In a bench microplate dispenser a toothed belt moves the plate carrier, and its far end runs round a ball-bearing idler of 5 mm bore and 8.6 mm width, of which only the inner rings stand still. Design the post that carries this idler on a 6 mm aluminium bed, with the idler's middle 12.5 mm above the bed's top face; it stands over a slot 4.5 mm wide and 8.5 mm long, which runs along the belt and can be reached with a key from below, so that shifting the post tensions the belt. The motor can pull 41 N in each of the two belt runs (0.26 N m on a pitch radius of 6.37 mm), the surroundings are at 10 to 40 °C with an occasional splash of reagent, and 1,000 posts are needed a year.

The post has to hold an idler against 2 x 41 = 82 N and still slide when the belt is tensioned. It is round throughout, so I turn it from 303 stainless, which also stands splashes.

The 10 mm foot bridges the 4.5 mm slot and bears on the bed at both sides. An M4 thread in its underside takes a screw from below; friction of 0.15 needs 82 / 0.15 = 550 N of clamping, which an M4 screw gives easily.

The spindle is 4.96 mm, a sliding fit in the 5 mm bore. The load acts 4.4 mm above its root: 82 x 4.4 / 12 mm³ = 30 MPa, which is low for this steel. Below it, a step 7 mm across and 0.5 mm high touches the idler only round its bore, so the turning body clears the foot. A groove 0.75 mm wide, 9.3 mm above this seat, takes a retaining clip.

A clip for this 4 mm groove is 9.3 mm across and reaches over the turning body, which would rub on it whenever the belt lifts the idler by its end play. So a bought shim ring of 5 x 7 x 0.5 mm goes under the clip and touches only the inner ring; the end play is 9.3 - 8.6 - 0.5 = 0.2 mm. The spindle ends 11.5 mm above the seat, which leaves 1.45 mm of steel over the groove to hold the clip.

CAD program (OpenSCAD, mm):

```openscad
// Idler post.

$fn = 96;

FLOOR = 5;
SHEET = 1.5;
BED_POST = 45;
BED_T = 6;
BED_Z = FLOOR + SHEET + BED_POST + BED_T;
BELT_Z = 70;
PITCH = 0.7;  // M4
eps = 0.01;

IDLER_SEAT = BELT_Z - BED_Z - 4.4;
IDLER_THREAD = 5.1;
CLIP_GROOVE = [4, 9.3, 0.75];  // the groove's diameter, height over the seat and width; a 0.5 shim ring lies under the clip


// A hole up from z = 0.
module bore(d, depth) {
    translate([0, 0, -eps])
        cylinder(d = d, h = depth + eps);
}

// Blind threads, drilled three pitches deeper.
module tapped(m, depth) {
    bore(m, depth);
    bore(m - PITCH, depth + 3 * PITCH);
}

// A body of revolution about z, from [radius, z].
module turned(points) {
    rotate_extrude()
        polygon(points);
}


seat = IDLER_SEAT;
d = CLIP_GROOVE[0];
z = CLIP_GROOVE[1];
w = CLIP_GROOVE[2];

difference() {
    turned([
        [0, 0], [5, 0], [5, seat - 0.5],
        [3.5, seat - 0.5], [3.5, seat],
        [2.48, seat], [2.48, seat + z],
        [d / 2, seat + z], [d / 2, seat + z + w],
        [2.48, seat + z + w], [2.48, seat + 11.5], [0, seat + 11.5]
    ]);
    tapped(4, IDLER_THREAD);
}
```
